Each side of a 60 g quadcopter hangs its two rotors on a boom, and one member joins that boom to the body. Design this member, for both sides if possible; 400,000 a year.

Stations are in mm from the boom's axis. The boom is 5.5 in diameter and crosses at 78°. A split clamp there has a bore of 5.47 from station 4.4 to 10.4. At 7.6 a peg of 2.53 presses in from above, and a 1.4 screw comes up into it from below.

The body's socket begins at station 26.6 and ends at 36, where it is 5.54 wide. Epoxy bonds the member in it. On its left and right sides are two keys, 1.5 wide and 2.4 long, that end at 36. At 28.5 a 1.4 tapping screw, 4 long, comes from below, its head seated 5.1 from the member's axis.

Four 0.55 leads run inside, past the peg. When one foot lands hard, bending is 0.6 N m at the clamp, mostly sideways, and 0.8 N m at the socket's mouth, with 0.57 N m of twist throughout.

Twist, bending and hidden leads together call for a tube. Clamp and socket fix its outside at 5.5 mm. With a 0.5 mm wall, the section modulus is 9.0 mm³: 0.8 N m gives 89 MPa in bending, and the twist adds 32 MPa of shear. 6063-T6 yields at about 170 MPa.

It is sawn from drawn tube to 31.5 mm, from station 4.5 to 36, and then anodised. The 4.5 mm bore leaves about 1 mm on each side of the peg, so two leads pass on each side.

At station 7.6 there is a 2.5 mm hole above, tight on the peg, and a 1.6 mm hole below for the screw. Most of the bending there is sideways, so these holes lie near the neutral axis. A 1.1 mm pilot below at 28.5 takes the tapping screw. The point of a 4 mm screw stands 1.15 mm inside the bore, where it can chafe the leads. The socket's designer is therefore asked to change it to a blunt-ended one 3 mm long, which still passes through the wall and ends 0.15 mm inside the bore; the pilot suits it unchanged.

Two milled notches, 1.5 mm wide and 3 mm deep, receive the keys and set the angle; the epoxy carries the twist, at about 1.4 MPa of shear. All features are symmetric left to right, so one piece serves both sides.

The part in CadQuery (millimetres):

```python
"""Strut."""

import cadquery as cq

TUBE_D, TUBE_WALL = 5.5, 0.5
STRUT_FROM, STRUT_TO = 4.5, 36  # measured from the boom's axis
BRANCH_SCREW_AT = 7.6
SHOULDER_SCREW_AT = 28.5
NOTCH_W = 1.5
NOTCH_L = 3
PEG_HOLE_D = 2.5
PILOT_D = 1.1
CLEAR_D = 1.6


def strut_holes():
    up = 1
    return [(BRANCH_SCREW_AT, up, PEG_HOLE_D), (BRANCH_SCREW_AT, -up, CLEAR_D), (SHOULDER_SCREW_AT, -up, PILOT_D)]


def tube(start, length, holes):
    part = (
        cq.Workplane("YZ", origin=(start, 0, 0))
        .circle(TUBE_D / 2)
        .circle(TUBE_D / 2 - TUBE_WALL)
        .extrude(length)
    )
    for station, direction, d in holes:
        part = part.cut(cq.Workplane("XY", origin=(station, 0, 0)).circle(d / 2).extrude(direction * TUBE_D))
    return part


notch = (
    cq.Workplane("XZ", origin=(STRUT_TO, 0, 0))
    .slot2D(2 * NOTCH_L, NOTCH_W)
    .extrude(TUBE_D, both=True)
)
strut = tube(STRUT_FROM, STRUT_TO - STRUT_FROM, strut_holes()).cut(notch)

result = strut
```
